Please design the joint plate between the chassis and a track unit. The robot has four, so 100 a year.

Datum is the axis of the chassis cross tube, which is 63.5 mm square with a 3 mm wall and ends against your plate, to be welded. On the other side lies the track unit's beam, 63.5 mm high and level with the tube. It has two horizontal 13 mm bores for M12 bolts, 55 mm to either side of the axis along the robot's length. The nuts go on the chassis side and must be reachable with a socket.

A brace lower down takes most of the track's tilting. What remains is up to 5 kN trying to pull the joint apart in a hard turn, shared by both bolts. Track units come off for repair, outdoors, in mud.

Two bolts pull on the plate outside the tube's walls, so it bends where it leaves the weld. Each bolt brings 2.5 kN at 55 − 31.75 = 23.25 mm, which is 58 N m. An 8 mm plate 63.5 mm wide has 677 mm³ there: 86 MPa in S235. A 6 mm plate would see 153 MPa, and I want more in hand for a joint that gets hammered.

The plate is 63.5 mm high, flush with tube and beam, so nothing stands out to catch mud. It is 150 mm long, which leaves 20 mm from each bolt's centre to the end. An M12 nut's corner stays almost 13 mm from the tube's wall, room for the weld and a thin socket.

It is a flat laser-cut blank with 13 mm holes and 5 mm corner radii, welded to the tube and painted with the chassis.

CAD program (CadQuery, mm):

```python
"""Track flange, drawn lying flat. Origin: the cross tube's axis, on the face that is welded to it; x points up, y along the robot's length."""

import cadquery as cq

FRAME = 63.5
HEAVY_PLATE = 8
CLEAR = {3: 3.4, 4: 4.5, 5: 5.5, 6: 6.6, 8: 9, 10: 11, 12: 13, 16: 16.5}  # clearance holes
FLANGE_LENGTH, FLANGE_BOLT = 150, 55  # the plate's length; each bolt from its middle

height = FRAME
thickness = HEAVY_PLATE

plate = (
    cq.Workplane("XY")
    .rect(height, FLANGE_LENGTH)
    .extrude(thickness)
    .edges("|Z")
    .fillet(5)
    .faces(">Z")
    .workplane(origin=(0, 0, thickness))
    .pushPoints([(0, -FLANGE_BOLT), (0, FLANGE_BOLT)])
    .hole(CLEAR[12])
)

result = plate
```
